- Left half of a drone camera's housing; the right half meets it at x 0. Datum: the lens's tilt axis; x left, y rear, z up.
- Servo: 12.3 (x) by 16 (y) by 8.2 (z), from x 6.6, centred at y 4, z 0.
- Lens drum: radius 13.3. The lens swings from forward to down through a 13.1 mm slot shared by both halves.
- Video board: 26 x 30 x 1 mm, 1.2 W, centred at y 12.5, underside z 14.8, side notches at y 3 and 22. An 11 mm card enters below it from the rear.
- The right half's 2 mm screw holes: (y -7.8, z 14.6) and (29, 0).
- Hanger: underside at z 29, ledges at z 31.95, roof at z 35; 10.55 mm from the middle to the ledges' edges, 13.55 above them. The rail fills y -2 to 25.
- Nothing below z -26. Landing load 12 N.
- 60,000 a year.

With the housing split on the lens's middle plane, everything inside can be drawn along x: the servo's pocket, board ribs, bosses and rail. One simple ABS mould does it, without slides.

The servo reaches x 18.9, so the egg-shaped skin, 1.5 mm thick, bulges to 25.3 mm at that height. It runs from y -20 to 40 and down to z -17.4.

Ribs 0.9 mm thick box the servo in, and another backs it. Two ribs enter the video board's notches and hold it in height and length. Above the board, 45 holes of 1.1 mm let its heat out, and half of the card's slot opens at the rear.

Two 3.6 mm bosses at the right half's holes take thread-forming screws in pilots 8 mm deep. On top, a neck reaches 10.4 mm from the middle and a lip 13.4, which leaves 0.15 mm a side in the hanger.

CAD program (FreeCAD, mm):

```python
"""Left camera half."""

import math

import FreeCAD as App
import Part
from FreeCAD import Vector

SEAM = 134
WALL = 1.5
RIB = 0.9
DRAFT = 0.6
BOSS_DRAFT = 1
SHUT_DRAFT = 3
PLAY = 0.15
SMALL_SCREW = dict(d=1.7, length=5, pilot=1.44, clear=2, well=3.7, boss=3.6)
BELLY_BOTTOM = (-43, 24.5, -45, 49)
CAMERA_AT = (0, -16, 56)
EGG_ROWS = [(-17.4, 4, 12, 3), (-16.2, -4, 20.5, 10), (-12, -12.5, 29, 17.8), (-5.5, -18, 36.5, 23.3), (2.5, -20, 40, 25.3), (10, -18.3, 39, 24), (16.5, -14, 36.5, 20.3), (22, -9.5, 34, 16.5), (30, -8.5, 33, 15.5)]
EGG_ROOF = 28.7
BEZEL_LIP = 13
SERVO_X = 6.6
SERVO_SIZE = (16, 8.2, 12.3)
SERVO_Y = 4
VIDEO_BOARD, VIDEO_AT, VIDEO_RIBS = (26, 30, 1), (12.5, 14.8), (3, 22)
CAMERA_SCREWS = [(-7.8, 14.6), (29, 0)]
CAMERA_DIMPLE_D, CAMERA_DIMPLE_X = 2.3, 11.5  # in the left half, opposite the front screw's well
PERFORATION_ROWS = [(17.1, -1.5, 8), (19.3, -3, 9), (21.5, -4.5, 10), (23.7, -3, 9), (25.9, -1.5, 9)]  # height, first hole, holes
PERFORATION_D, PERFORATION_PITCH = 1.1, 3
PERFORATIONS = [(y + k * PERFORATION_PITCH, z) for z, y, count in PERFORATION_ROWS for k in range(count)]
CARD_SLOT = (12.4, 1.6)
RAIL_WEB, RAIL_LIP, RAIL_SPAN, RAIL_Z = 10.4, 13.4, (-2, 25), 32
RAIL_TOP = SEAM + BELLY_BOTTOM[0] - CAMERA_AT[2] - 2 * PLAY


def tan(degrees):
    return math.tan(math.radians(degrees))


def make_round(place, d, start, end, draft=BOSS_DRAFT):
    """A boss or hole along z: diameter d at start, growing by its draft toward end."""
    height = abs(end - start)
    base, way = Vector(0, 0, start), Vector(0, 0, end - start)
    if draft:
        shape = Part.makeCone(d / 2, d / 2 + height * tan(draft), height, base, way)
    else:
        shape = Part.makeCylinder(d / 2, height, base, way)
    return shape.transformed(place.toMatrix())


def make_slab(place, length, width, start, end, draft=DRAFT):
    """A rib, pad or pocket along z: length x width at start, growing by its draft toward end."""
    grow = abs(end - start) * tan(draft)
    (low, a), (high, b) = sorted([(start, 0), (end, grow)])
    x, y = length / 2, width / 2
    wedge = Part.makeWedge(-x - a, low, -y - a, -y - b, -x - b, x + a, high, y + a, y + b, x + b)
    upright = App.Placement(Vector(0, 0, 0), App.Rotation(Vector(1, 0, 0), 90))  # a wedge narrows along y
    return wedge.transformed((place * upright).toMatrix())


def make_pilot(place, screw, mouth, end):
    """The cored hole in which a screw forms its thread."""
    return make_round(place, screw["pilot"], mouth, end, -BOSS_DRAFT)


def span(limits):
    """Middle and length of a pair of limits."""
    return (limits[0] + limits[1]) / 2, limits[1] - limits[0]


def egg(inset=0):
    """The camera's housing as a solid, set in from its skin."""
    wires = []
    for k, (z, front, back, half) in enumerate(EGG_ROWS):
        a, b = EGG_ROWS[max(k - 1, 0)], EGG_ROWS[min(k + 1, len(EGG_ROWS) - 1)]
        slope = math.atan2(b[3] - a[3], b[0] - a[0])
        center = Vector(0, (front + back) / 2, z + inset * math.sin(slope))
        major = (back - front) / 2 - inset * math.cos(slope)
        minor = half - inset * math.cos(slope)
        ellipse = Part.Ellipse(center + Vector(0, major, 0), center + Vector(-minor, 0, 0), center)
        wires.append(Part.Wire(ellipse.toShape()))
    return Part.makeLoft(wires, True, False, False, 8)


def under_roof(drop):
    """All below the housing's roof, which slopes from the middle to both sides by the draft."""
    eaves = EGG_ROOF - drop - 40 * tan(1)
    points = [(-40, -40), (40, -40), (40, eaves), (0, EGG_ROOF - drop), (-40, eaves), (-40, -40)]
    profile = Part.Face(Part.makePolygon([Vector(x, -60, z) for x, z in points]))
    return profile.extrude(Vector(0, 120, 0))


def lens_way(width):
    """The lens's path from level to straight down, with round ends."""
    way = Part.makeBox(width, 35, 35, Vector(-width / 2, width / 2 - 35, width / 2 - 35))
    edges = []
    for edge in way.Edges:
        center = edge.CenterOfMass
        if max(center.y, center.z) > width / 2 - 0.1 and min(center.y, center.z) > -20:
            edges.append(edge)
    return way.makeFillet(width / 2 - 0.3, edges)


def sideways(side, y, z):
    """A place in the camera's middle plane, with z pointing to that side."""
    return App.Placement(Vector(0, y, z), App.Rotation(Vector(0, 1, 0), Vector(0, 0, side), Vector(side, 0, 0)))


def camera_body(inset):
    """The housing with its neck, or the room in them."""
    middle, length = span(RAIL_SPAN)
    necks = [
        make_slab(sideways(side, middle, (EGG_ROOF - 3 + RAIL_TOP - inset) / 2), length - 2 * inset, RAIL_TOP - inset - EGG_ROOF + 3, 0, RAIL_WEB - inset, -DRAFT)
        for side in (1, -1)
    ]
    return egg(inset).common(under_roof(inset)).fuse(necks)


def camera_dimple():
    return make_round(sideways(1, *CAMERA_SCREWS[0]), CAMERA_DIMPLE_D, CAMERA_DIMPLE_X, 30)


def card_slot():
    return make_slab(sideways(1, 36, VIDEO_AT[1] - CARD_SLOT[1] / 2), 10, CARD_SLOT[1], CARD_SLOT[0] / 2, 0, SHUT_DRAFT)


def camera_half(fittings, holes):
    """One half of the housing with its rail, about the fittings that stand in it."""
    ribs = []  # hold the video board by its notches
    for y in VIDEO_RIBS:
        place = sideways(1, y, VIDEO_AT[1] + VIDEO_BOARD[2] / 2)
        rib = make_slab(place, RIB, 4, VIDEO_BOARD[0] / 2 - 2.5, 30)
        notch = make_slab(place, 4, VIDEO_BOARD[2] + 0.1, 0, VIDEO_BOARD[0] / 2 - 0.9, 0)
        ribs.append(rib.cut(notch))
    room = camera_body(WALL).cut(ribs + fittings)

    middle, length = span(RAIL_SPAN)
    rail = make_slab(sideways(1, middle, (RAIL_Z + RAIL_TOP) / 2), length + 0.1, RAIL_TOP - RAIL_Z + 0.1, 0, RAIL_LIP, -DRAFT)
    half = camera_body(0).fuse(rail).cut(room)
    half = half.common(Part.makeBox(60, 120, 120, Vector(0, -60, -60)))

    perforations = [make_round(sideways(1, y, z), PERFORATION_D, 5, 25, 0) for y, z in PERFORATIONS]
    half = half.cut([lens_way(BEZEL_LIP + 0.1), card_slot()] + holes + perforations)
    return half.removeSplitter()


def make_left_camera_half():
    """The half with the servo's pocket and the screws' bosses."""
    length, width, height = SERVO_SIZE
    place = sideways(1, SERVO_Y, 0)
    frame = make_slab(place, length + 2 * (RIB + PLAY) + 0.3, width + 2 * (RIB + PLAY) + 0.3, SERVO_X + 4, 30)
    pocket = make_slab(place, length + 2 * PLAY + 0.3, width + 2 * PLAY + 0.3, SERVO_X + 4, 30, -DRAFT)
    stop = make_slab(place, length + 1, RIB, SERVO_X + height, 30)
    fittings = [frame.cut(pocket).fuse(stop)]
    fittings += [make_round(sideways(1, y, z), SMALL_SCREW["boss"], -1, 30) for y, z in CAMERA_SCREWS]
    pilots = [make_pilot(sideways(1, y, z), SMALL_SCREW, 0, 8) for y, z in CAMERA_SCREWS]
    return camera_half(fittings, pilots + [camera_dimple()])


result = make_left_camera_half()
Part.show(result)
```
